A rotating bar spreads water at 3000 bar over a ship's hull to strip its paint. It turns at 2500 rpm under an upright spindle, whose M18 x 1.5 end enters 18.5 deep at mid-length and brings the water through a conical seal. Pegs 65.2 apart, standing 24 to each side of the spindle axis, straddle the bar and turn it. On the face away from the spindle, six M8 nozzles with sealing cones must cover a circle of 660. Fixed posts stand around it, so nothing may reach beyond 375 from the axis. Salt water and paint dust surround it, and 24 are made yearly.

At 3000 bar the safest duct is a small bore in thick metal. I saw the bar from gun-drilled stainless 420, 65 across with a bore of 5, then drill and tap it. The bore sees 304 MPa around it, and roughly three times that where ports cross it, so the steel is hardened and tempered.

It is 720 long, 30 beyond the outermost jets, for the M12 plugs that close the drilled ends. The 65 diameter fits the pegs with 0.2 of play, so they carry the torque and the thread doesn't.

The jets sit at 330, 250 and 130 on one side and at 90, 290 and 330 on the other. These sums are equal, so the nozzles balance. Both ends have a jet at the rim, where the path is longest.

All nine ports seal on a cone at the bottom. From one side, a 3 mm weep hole meets each port between cone and thread: a leak shows, and can't push on the thread.

The model, in build123d:

```python
"""Nozzle bar. From gun-drilled bar; hardened and tempered, and balanced with the clamp that carries the pegs. Every port seals on its cone.

Drawn along z from one end: the spindle enters from +y at z = 360, and the nozzles face -y.
"""

from math import radians, sin, tan
from build123d import *

SWATH = 660  # diameter of the circle that the outermost jets sweep
PITCHES = {3: 0.5, 4: 0.7, 6: 1, 8: 1.25, 10: 1.5, 12: 1.75, 14: 1.5, 16: 2, 18: 1.5, 20: 2.5}  # ISO 261; M14 and M18 are fine
REAR = Rot(0, 90, 0)
FAR = Rot(-90, 0, 0)
NEAR = Rot(90, 0, 0)
DOWN = Rot(180, 0, 0)
HANGING = (Align.CENTER, Align.CENTER, Align.MAX)


def outline(points):
    """The face inside the corners (x, y), or (x, y, radius) where a corner is rounded."""
    corners = []
    for before, here, after in zip(points[-1:] + points[:-1], points, points[1:] + points[:1]):
        p, radius = Vector(here[:2]), here[2] if len(here) > 2 else 0
        u, v = (Vector(before[:2]) - p).normalized(), (Vector(after[:2]) - p).normalized()
        half = radians(u.get_angle(v)) / 2
        corners.append([p + u * radius / tan(half), p + (u + v).normalized() * (radius / sin(half) - radius), p + v * radius / tan(half)] if radius else [p])
    edges = []
    for corner, following in zip(corners, corners[1:] + corners[:1]):
        if len(corner) == 3:
            edges.append(Edge.make_three_point_arc(*corner))
        if (following[0] - corner[-1]).length > 1e-6:
            edges.append(Edge.make_line(corner[-1], following[0]))
    return Face(Wire(edges))


def blind_thread(size, depth):
    """The room of a blind tapped hole below z = 0: thread, three pitches more of core hole, and the drill's point."""
    core, floor = (size - PITCHES[size]) / 2, depth + 3 * PITCHES[size]
    half = [(0, 0), (size / 2, 0), (size / 2, -depth), (core, -depth), (core, -floor), (0, -floor - core / tan(radians(59)))]
    return Solid.revolve(Plane.XZ * outline(half), 360, Axis.Z)


WEEP_D = 3  # a weep hole vents the room behind each 3000 bar cone, so that a leak shows and loads no thread
NOZZLES_R = (-SWATH / 2, -250, -130, 90, 290, SWATH / 2)
NOZZLE_BAR_OD, NOZZLE_BAR_WALL = 65, 30
NOZZLE_BAR_L = SWATH + 60
NOZZLE_BAR_SPINDLE_D, NOZZLE_BAR_SPINDLE_DEPTH = 18, 20
NOZZLE_BAR_SPINDLE_HOLES = [Pos(0, NOZZLE_BAR_OD / 2, NOZZLE_BAR_L / 2) * FAR]
NOZZLE_BAR_NOZZLE_D, NOZZLE_BAR_NOZZLE_DEPTH = 8, 12
NOZZLE_BAR_NOZZLE_HOLES = [Pos(0, -NOZZLE_BAR_OD / 2, NOZZLE_BAR_L / 2 + r) * NEAR for r in NOZZLES_R]
NOZZLE_BAR_PLUG_D, NOZZLE_BAR_PLUG_DEPTH = 12, 15
NOZZLE_BAR_PLUG_HOLES = [Pos(0, 0, NOZZLE_BAR_L), DOWN]
NOZZLE_BAR_INLET_D, NOZZLE_BAR_INLET_DEPTH = 4, 32
NOZZLE_BAR_INLET_HOLES = NOZZLE_BAR_SPINDLE_HOLES
NOZZLE_BAR_FEED_D, NOZZLE_BAR_FEED_DEPTH = 3, 32
NOZZLE_BAR_FEED_HOLES = NOZZLE_BAR_NOZZLE_HOLES
NOZZLE_BAR_WEEP_DEPTH = NOZZLE_BAR_OD / 2 - 2
NOZZLE_BAR_WEEP_HOLES = [Pos(NOZZLE_BAR_OD / 2, 0) * port * Pos(0, 0, -depth - 1.5 * PITCHES[size]) * REAR for ports, size, depth in (
    (NOZZLE_BAR_SPINDLE_HOLES, NOZZLE_BAR_SPINDLE_D, NOZZLE_BAR_SPINDLE_DEPTH),
    (NOZZLE_BAR_NOZZLE_HOLES, NOZZLE_BAR_NOZZLE_D, NOZZLE_BAR_NOZZLE_DEPTH),
    (NOZZLE_BAR_PLUG_HOLES, NOZZLE_BAR_PLUG_D, NOZZLE_BAR_PLUG_DEPTH)) for port in ports]  # from one side, between thread and cone
NOZZLE_BAR_SPOT_D, NOZZLE_BAR_SPOT_DEPTH, NOZZLE_BAR_SPOT_HOLES = 5, 8, NOZZLE_BAR_WEEP_HOLES  # a flat for the drill to start on

with BuildPart() as part:
    with BuildSketch():
        Circle(NOZZLE_BAR_OD / 2)
        Circle(NOZZLE_BAR_OD / 2 - NOZZLE_BAR_WALL, mode=Mode.SUBTRACT)
    extrude(amount=NOZZLE_BAR_L)
    with Locations(*NOZZLE_BAR_SPINDLE_HOLES):
        add(blind_thread(NOZZLE_BAR_SPINDLE_D, NOZZLE_BAR_SPINDLE_DEPTH), mode=Mode.SUBTRACT)
    with Locations(*NOZZLE_BAR_NOZZLE_HOLES):
        add(blind_thread(NOZZLE_BAR_NOZZLE_D, NOZZLE_BAR_NOZZLE_DEPTH), mode=Mode.SUBTRACT)
    with Locations(*NOZZLE_BAR_PLUG_HOLES):
        add(blind_thread(NOZZLE_BAR_PLUG_D, NOZZLE_BAR_PLUG_DEPTH), mode=Mode.SUBTRACT)
    with Locations(*NOZZLE_BAR_INLET_HOLES):
        Cylinder(NOZZLE_BAR_INLET_D / 2, NOZZLE_BAR_INLET_DEPTH, align=HANGING, mode=Mode.SUBTRACT)
    with Locations(*NOZZLE_BAR_FEED_HOLES):
        Cylinder(NOZZLE_BAR_FEED_D / 2, NOZZLE_BAR_FEED_DEPTH, align=HANGING, mode=Mode.SUBTRACT)
    with Locations(*NOZZLE_BAR_SPOT_HOLES):
        Cylinder(NOZZLE_BAR_SPOT_D / 2, NOZZLE_BAR_SPOT_DEPTH, align=HANGING, mode=Mode.SUBTRACT)
    with Locations(*NOZZLE_BAR_WEEP_HOLES):
        Cylinder(WEEP_D / 2, NOZZLE_BAR_WEEP_DEPTH, align=HANGING, mode=Mode.SUBTRACT)

result = part.part
```
